This gear turns the robot's column. It meshes with a fixed ring of 102 outer teeth, module 5, 20° pressure angle, and must give a 6:1 ratio. It sits on a reducer shaft of 40 mm with a key 12 wide and 8 high, 5 mm deep in the shaft and 50 mm long.

Take the shaft's shoulder as datum, measuring down. The ring's teeth run from 18 to 64 mm, the shaft ends at 58 mm, and a 50 mm washer screwed to its end clamps the gear against the shoulder. The drive is lowered through a 136 mm hole. Peak torque is 500 N m in both directions, at up to 75 rpm, greased, with frequent reversals. The centre distance can be adjusted by 2 mm each way. Quantity: 120 a year.

A ratio of 6:1 on 102 teeth means 17 teeth, about the fewest that a 20° gear can have without undercut. The pitch diameter is 85 mm and the tip 95, which passes the 136 mm hole.

At 500 N m the teeth carry 500 / 0.0425 = 11.8 kN. With a 42 mm face the root stress is 11,800 / (42 × 5 × 0.30) = 187 MPa, reversing. That calls for 42CrMo4 with induction-hardened teeth and 2.5 mm root fillets. The teeth are 0.4 mm thin on the pitch circle for backlash.

A 70 mm hub, 18 mm long, bridges from the shoulder to the ring's teeth. It is smaller than the 72.5 mm root circle, so the hob runs out freely. The overall length is 60 mm, 2 more than the shaft, so the washer clamps the gear and not the shaft's end. About 12 mm of steel remains between keyway and tooth root. The blank is turned, broached and hobbed, and the bore is ground last.

CAD program (build123d, mm):

```python
"""Pinion. Its lower end, where the washer lies, is z = 0; the shaft's shoulder is at z = 60."""

import math
from build123d import *

def cos(degrees):
    return math.cos(math.radians(degrees))


def tan(degrees):
    return math.tan(math.radians(degrees))


def both(size, middle=0):
    return (middle - size, middle + size)


KEYS = {19: (6, 6, 3.5), 22: (6, 6, 3.5), 25: (8, 7, 4), 35: (10, 8, 5), 40: (12, 8, 5)}  # DIN 6885: width, height, depth in the shaft
KEY_PLAY = 0.3
MODULE = 5
PINION_TEETH = 17
BACKLASH = 0.4
PINION_FACE = 42
PINION_HUB = 70
PINION_H = 60
PINION_BORE = 40
CUT = Mode.SUBTRACT


def block(xs, ys, zs, mode=Mode.ADD):
    """A box between two limits on each axis."""
    with Locations((sum(xs) / 2, sum(ys) / 2, sum(zs) / 2)):
        Box(abs(xs[1] - xs[0]), abs(ys[1] - ys[0]), abs(zs[1] - zs[0]), mode=mode)


def key_top(shaft):
    """How far a key's back lies from the shaft's axis."""
    return shaft / 2 + KEYS[shaft][1] - KEYS[shaft][2]


def keyway(shaft, zs):
    """A hub's keyway, along z on the +x side."""
    block((0, key_top(shaft) + KEY_PLAY), both(KEYS[shaft][0] / 2), zs, CUT)


def chamfered(corners):
    """The points of a profile whose corners are (r, z) or (r, z, chamfer)."""
    points = []
    for k, (r, z, *size) in enumerate(corners):
        for other in (corners[k - 1], corners[(k + 1) % len(corners)]) if size else ():
            share = size[0] / math.dist((r, z), other[:2])
            points.append((r + (other[0] - r) * share, z + (other[1] - z) * share))
        points += [] if size else [(r, z)]
    return points


def half_section(corners):
    with BuildSketch(Plane.XZ) as outline:
        Polygon(*chamfered(corners), align=None)
    return outline.sketch


def gear_outline(teeth, backlash, first, root_radius=0):
    """A spur gear with involute flanks of 20 degrees, one tooth at the angle first."""
    pitch = MODULE * teeth / 2
    base, root, tip = pitch * cos(20), pitch - 1.25 * MODULE, pitch + MODULE
    start = max(base, root - 0.5)

    def flank(r):
        roll = math.acos(base / max(r, base))
        half = (math.pi * MODULE / 2 - backlash) / (2 * pitch) + tan(20) - math.radians(20) - math.tan(roll) + roll
        return (r * math.cos(half), r * math.sin(half))

    upper = [flank(start + (tip - start) * (k / 5) ** 1.5) for k in range(6)]
    lower, foot = [(x, -y) for x, y in upper], flank(root - 1)
    with BuildSketch() as tooth:
        with BuildLine():
            Spline(*upper)
            ThreePointArc(upper[-1], (tip, 0), lower[-1])
            Spline(*lower)
            Polyline(lower[0], (foot[0], -foot[1]), foot, upper[0])
        make_face()
    with BuildSketch() as outline:
        Circle(root)
        with PolarLocations(0, teeth, first):
            add(tooth.sketch)
        if root_radius:
            fillet([corner for corner in outline.vertices() if abs(math.hypot(corner.X, corner.Y) - root) < 0.01 and abs(corner.Y) > 0.01], root_radius)
    return outline.sketch


PINION = [(PINION_BORE / 2, 0, 1), (MODULE * (PINION_TEETH + 2) / 2, 0), (MODULE * (PINION_TEETH + 2) / 2, PINION_FACE),
          (PINION_HUB / 2, PINION_FACE), (PINION_HUB / 2, PINION_H, 1), (PINION_BORE / 2, PINION_H, 1)]

with BuildPart() as pinion:
    extrude(gear_outline(PINION_TEETH, BACKLASH, 180, MODULE / 2), PINION_FACE)
    revolve(half_section([(0, 0), (PINION_HUB / 2, 0), PINION[4], (0, PINION_H)]), Axis.Z)
    bore = PINION_BORE / 2
    revolve(half_section([(0, 0), (bore + 1, 0), (bore, 1), (bore, PINION_H - 1), (bore + 1, PINION_H), (0, PINION_H)]), Axis.Z, mode=CUT)
    keyway(PINION_BORE, (0, PINION_H))

result = pinion.part
```
